Two folding propeller blades turn on pivots that stand up from a yoke. A link across the top has to hold the pivots' upper ends together against the blades' pull. Datum: midway between the pivots, on the link's underside.
- Pivots: 9.9 mm in diameter, 70 mm apart. They end 2 mm above the underside, with a 0.5 mm chamfer round the tip, and each has an M6 thread in its end.
- M6 x 12 button-head screws, heads 10.5 mm across, go down into them and need 10 mm of thread.
- A wave washer, 20 mm across, presses on the underside round each pivot and wants full support.
- Each pivot pulls outward with about 2.2 kN at 3,900 rpm. The screws shouldn't carry this.
- It spins with the propeller, so it has to be light and symmetrical.
- Outdoors, among crop chemicals. Yearly need: 8,000.

The pull must pass from pivot to link directly, so each pivot end sits in a blind recess, 10 mm across and 2 deep. Above it a 6.2 mm hole passes the screw. The 2 mm of metal left there gives the 12 mm screw its 10 mm of thread.

Blind recesses with a close diameter call for milling. The part is cut from 6061-T6 flat bar and anodised. The pivot's chamfer leaves 1.5 mm of the recess's depth to bear, so the pressure there is 2,200 / (9.9 x 1.5) = 148 MPa, a little over half the alloy's yield of about 275. Across the hole some 65 mm² remain, so tension is about 34 MPa.

The outline is a slot shape, 92 x 22 mm. Its round ends lie concentric with the pivots and support the 20 mm washers. The top has a well 14 mm wide and 1.2 deep, which clears the screw heads and leaves a 4 mm floor inside a 5.2 mm rim. Both ends are alike, which keeps it balanced.

CAD program (FreeCAD, mm):

```python
"""Strap."""

import FreeCAD as App
import Part
from FreeCAD import Vector

CLEAR = {2.9: 3.2, 3: 3.4, 3.5: 3.9, 4: 4.5, 5: 5.1, 6: 6.2}
BLADE_PIVOT = 35
STRAP_T = 4
BLADE_BORE = 10
STRAP_RECESS = 2


def stadium(length, width, start, end):
    """A slot-shaped block, long along y, from start to end in z."""
    r, y = width / 2, (length - width) / 2
    outline = Part.Wire([
        Part.LineSegment(Vector(r, -y, start), Vector(r, y, start)).toShape(),
        Part.Arc(Vector(r, y, start), Vector(0, y + r, start), Vector(-r, y, start)).toShape(),
        Part.LineSegment(Vector(-r, y, start), Vector(-r, -y, start)).toShape(),
        Part.Arc(Vector(-r, -y, start), Vector(0, -y - r, start), Vector(r, -y, start)).toShape(),
    ])
    return Part.Face(outline).extrude(Vector(0, 0, end - start))


def peg(d, start, end, at):
    """Round bosses or holes, d across."""
    return [Part.makeCylinder(d / 2, end - start, Vector(x, y, start)) for x, y in at]


PIVOTS = [(0, -BLADE_PIVOT), (0, BLADE_PIVOT)]
STRAP, STRAP_WELL = (2 * BLADE_PIVOT + 22, 22), (2 * BLADE_PIVOT + 14, 14, 1.2)

strap = stadium(*STRAP, 0, STRAP_T + STRAP_WELL[2])
strap = strap.cut(stadium(*STRAP_WELL[:2], STRAP_T, STRAP_T + STRAP_WELL[2]))
for hole in peg(CLEAR[6], 0, STRAP_T, PIVOTS) + peg(BLADE_BORE, 0, STRAP_RECESS, PIVOTS):
    strap = strap.cut(hole)

result = strap.removeSplitter()
Part.show(result)
```
